- Job: close the outer side of one leg of a robot's wrist fork, where a bearing, a winding lead and a plug are open to view.
- Datum: the wrist's pitch axis; x negative toward the gripper, y up.
- Leg: flat face, with a round end of 16.5 radius about the axis, reaching forward to x -37 and, along that edge, from y 4 up to about y 53 (a toe under the shelf may stay bare).
- Shelf: in front of x -37 its side stands 2 mm proud of the leg's face; the two should end flush.
- Threads in the leg: M2, 4.6 deep, at (-4, 18), (-29, 7.5) and (-16.5, -3).
- Plug: on the axis, its end 0.4 below the leg's face. It must stay in its socket.
- The wrist brushes against boxes and hands, so nothing may catch.
- It comes off to unplug the lead. 400 a year.

A flat face to cover and a 2 mm step to fill make this a piece of sheet. It is laser-cut from 2 mm 6061, so it ends flush with the shelf and needs no milling.

The outline is the leg's own but for the toe: the round end of 16.5, then tangents to the front edge at x -36.8. That covers the bearing, the lead's groove and the leg's own screws in one piece. The front edge keeps a gap of 0.2 mm to the shelf, which starts at x -37. The countersunk screws centre the cover, so it can't shift to make room, and with no gap any error in cutting or drilling would make it bind.

Three M2 countersunk screws hold it. Their countersinks are about 1 mm deep, so the heads sit flush and still leave nearly 1 mm of sheet under the cone. An M2x6 reaches 4 mm into the thread. Holes are drilled and countersunk in a jig after cutting. As the laser leaves them, the outer edges are square; they would catch on boxes and could cut a hand. So they are deburred and broken by 0.3 mm all round with a hand tool before the cover is fitted. The laser rounds the outline's corners by 0.5 mm, so that the break runs on round them.

The sheet stays whole over the axis. The plug can back out by 0.4 mm and then meets it, so the cover is also the plug's lock.

The model, in FreeCAD:

```python
"""Leg cover."""

import math
import FreeCAD as App
import Part
from FreeCAD import Vector

CLEAR = {2: 2.4, 2.5: 2.9, 3: 3.4, 4: 4.5}
SUNK = 2.24
LEG_COVER_T = 2
LEG_R = 16.5
LEG_FRONT = -37
LEG_COVER_SCREWS = [(-4, 18), (-29, 7.5), (-16.5, -3)]
SHELF_TOP = 53
SHELF_GAP = 0.2  # the countersunk screws centre the cover, so it can't shift clear of the shelf
EDGE_BREAK, CORNER_R = 0.3, 0.5  # hands and boxes brush against the outer edges; the break runs on round the corners


def over(z, points):
    """Places on a face that looks up."""
    return [Vector(x, y, z) for x, y in points]


def holes(shape, places, d, depth):
    return shape.cut([Part.makeCylinder(d / 2, depth, p - Vector(0, 0, depth)) for p in places])


def countersunk(shape, places, d, depth):
    shape = holes(shape, places, CLEAR[d], depth)
    h = (SUNK * d - CLEAR[d]) / 2
    return shape.cut([Part.makeCone(CLEAR[d] / 2, SUNK * d / 2, h, p - Vector(0, 0, h)) for p in places])


def round_corners(shape, points, radius):
    edges = [e for e in shape.Edges
             if any(math.dist((e.CenterOfMass.x, e.CenterOfMass.y), p) < 0.3 for p in points)]
    return shape.makeFillet(radius, edges)


def tangent(point, r, way):
    """Where a line from the point touches the circle r about the origin."""
    a = math.atan2(point[1], point[0]) + way * math.acos(r / math.hypot(*point))
    return r * math.cos(a), r * math.sin(a)


def paddle(r, points):
    """A round end about the origin, joined by tangents to corners that run anticlockwise."""
    outline = over(0, [tangent(points[0], r, -1), *points, tangent(points[-1], r, 1)])
    sides = Part.makePolygon(outline).Edges
    # the round end faces +x
    end = Part.Arc(outline[-1], Vector(r, 0, 0), outline[0]).toShape()
    return Part.Face(Part.Wire(sides + [end]))


LID_CORNERS = [(LEG_FRONT + SHELF_GAP, SHELF_TOP), (LEG_FRONT + SHELF_GAP, 4), (-29.5, 4)]


def make_leg_lid():
    lid = paddle(LEG_R, LID_CORNERS).extrude(Vector(0, 0, LEG_COVER_T))
    lid = round_corners(lid, LID_CORNERS, CORNER_R)
    top = [e for e in lid.Edges if e.CenterOfMass.z > LEG_COVER_T - 0.01]
    return lid.makeChamfer(EDGE_BREAK, top)


lid = make_leg_lid()
cover = countersunk(lid, over(LEG_COVER_T, LEG_COVER_SCREWS), 2, LEG_COVER_T)

result = cover.mirror(Vector(0, 0, 0), Vector(0, 0, 1))
Part.show(result)
```
